This is the drive-end flange of a 140 mm servo motor. It centres the motor on its gearbox and carries the front bearing. Measure z rearward from the mounting face.

In front: a 130 mm register, 4.5 deep, and four bolts on a 165 mm circle at the corners. Inside: a shaft of 30 mm with a seal 30 x 47 x 7 at the front; a circlip 39 mm across at z 10.5 to 12; a ball bearing 62 x 16 from z 12 to 28, free to slide against a wave spring (52 to 61.5 mm, 2 mm fitted, 200 N). Behind: a housing with a 118 mm bore, its face at z 13, sealed by an O-ring 115 x 2. Four M5 tie screws arrive from the rear at ±58 and ±36 mm. The winding starts at z 33.

The rotor's air gap is 0.8 mm, torque peaks at 28.65 Nm, and the motor is hosed down. 400 a year.

With 0.8 mm of air gap, the bearing seat and the housing spigot must share one centre. I turn both in one chucking, and the 130 mm pilot and seal seat in the next. The outline, dish and holes are milled from 6061 plate, which needs no tooling at 400 a year.

A 2.5 mm lip with a 41 mm bore stands between seal and spring. It gives each a shoulder and clears the circlip. The bearing sits in a hub of 74 mm that ends at z 29, 4 mm short of the winding.

Around the hub the plate is dished down to z 10, which saves weight and still leaves 13.5 mm up to the pilot's face. The pilot stands out 3.5 mm, so it cannot bottom in the 4.5 mm register.

The tie screws thread into the flange itself, just outside the pilot, so no nut spoils the mounting face. The O-ring groove is 1.6 mm deep for a 2 mm cord.

The model, in CadQuery:

```python
"""Front flange."""

from math import cos, radians, sin
import cadquery as cq

PILOT_SLIP = 0.035  # off the radius of a flange's spigot, f7
LEAD_IN = 0.5
CLEAR = {3: 3.4, 4: 4.5, 5: 5.5, 6: 6.6, 8: 9, 10: 11}
O_GROOVE_W = 2.8
O_GROOVE_DEPTH = 1.6
FRONT_BEARING = (30, 62, 16)
MOTOR_SEAL = (30, 47, 7)


def polar(radius, angle, centre=(0, 0)):
    return centre[0] + radius * cos(radians(angle)), centre[1] + radius * sin(radians(angle))


def corners(x, y):
    return [(x, y), (-x, y), (-x, -y), (x, -y)]


REGISTER_R = 65
PILOT_L = 3.5
BOLT_CIRCLE = 165
FLANGE_BOLTS = [polar(BOLT_CIRCLE / 2, 45 + 90 * k) for k in range(4)]
FRAME = 140
FRAME_CHAMFER = 7
FRONT_T = 13
TIE_SCREWS = corners(58, 36)
FRONT_REGISTER_R = 59
MOTOR_SPIGOT_L = 7
MOTOR_GROOVE = 2
FRONT_BEARING_Z, FRONT_HUB_R, FRONT_HUB_END, FRONT_DISH_R, FRONT_DISH_Z = 12, 37, 29, 54, 10
WAVE_SPRING = (52, 61.5, 2)  # inside, outside, fitted height
SPRING_FLOOR = FRONT_BEARING_Z - WAVE_SPRING[2]
MOTOR_SEAL_FLOOR = 7.5
SEAL_SHOULDER_R = 20.5
FRONT_PROFILE = [
    (MOTOR_SEAL[1] / 2, -PILOT_L, LEAD_IN), (REGISTER_R, -PILOT_L, LEAD_IN), (REGISTER_R, FRONT_T), (FRONT_REGISTER_R - PILOT_SLIP, FRONT_T),
    (FRONT_REGISTER_R - PILOT_SLIP, FRONT_T + MOTOR_SPIGOT_L, 1), (FRONT_HUB_R, FRONT_T + MOTOR_SPIGOT_L), (FRONT_HUB_R, FRONT_HUB_END, LEAD_IN),
    (FRONT_BEARING[1] / 2, FRONT_HUB_END, LEAD_IN), (FRONT_BEARING[1] / 2, SPRING_FLOOR), (SEAL_SHOULDER_R, SPRING_FLOOR), (SEAL_SHOULDER_R, MOTOR_SEAL_FLOOR),
    (MOTOR_SEAL[1] / 2, MOTOR_SEAL_FLOOR)]


def chamfered(profile):
    """The corners (r, z) of a turned profile; a third number breaks that corner by so much."""
    points = []
    for before, corner, after in zip(profile[-1:] + profile, profile, profile[1:] + profile[:1]):
        here = cq.Vector(*corner[:2])
        if len(corner) == 2:
            points.append(corner)
        else:
            points += [(here + (cq.Vector(*other[:2]) - here).normalized() * corner[2]).toTuple()[:2] for other in (before, after)]
    return points


def band(inner, outer, start, width):
    """A plain ring about Z."""
    return cq.Workplane("XY", origin=(0, 0, start)).circle(outer).circle(inner).extrude(width)


turned = cq.Workplane("XZ").polyline(chamfered(FRONT_PROFILE)).close().revolve(360, (0, 0), (0, 1))

# The motor's square with its corners cut off.
flange = (
    cq.Workplane("XY")
    .rect(FRAME, FRAME)
    .extrude(FRONT_T)
    .edges("|Z")
    .chamfer(FRAME_CHAMFER)
    .cut(cq.Workplane("XY").circle(REGISTER_R - 10).extrude(FRONT_T))
    .union(turned)
    .cut(band(FRONT_HUB_R, FRONT_DISH_R, FRONT_DISH_Z, FRONT_HUB_END))
    .cut(band(FRONT_REGISTER_R - O_GROOVE_DEPTH, FRONT_REGISTER_R, FRONT_T + MOTOR_GROOVE, O_GROOVE_W))
)

flange = (
    flange.copyWorkplane(cq.Workplane("XY", origin=(0, 0, FRONT_T)))
    .pushPoints(FLANGE_BOLTS)
    .hole(CLEAR[10])
    .pushPoints(TIE_SCREWS)
    .hole(5)
)

result = flange
```
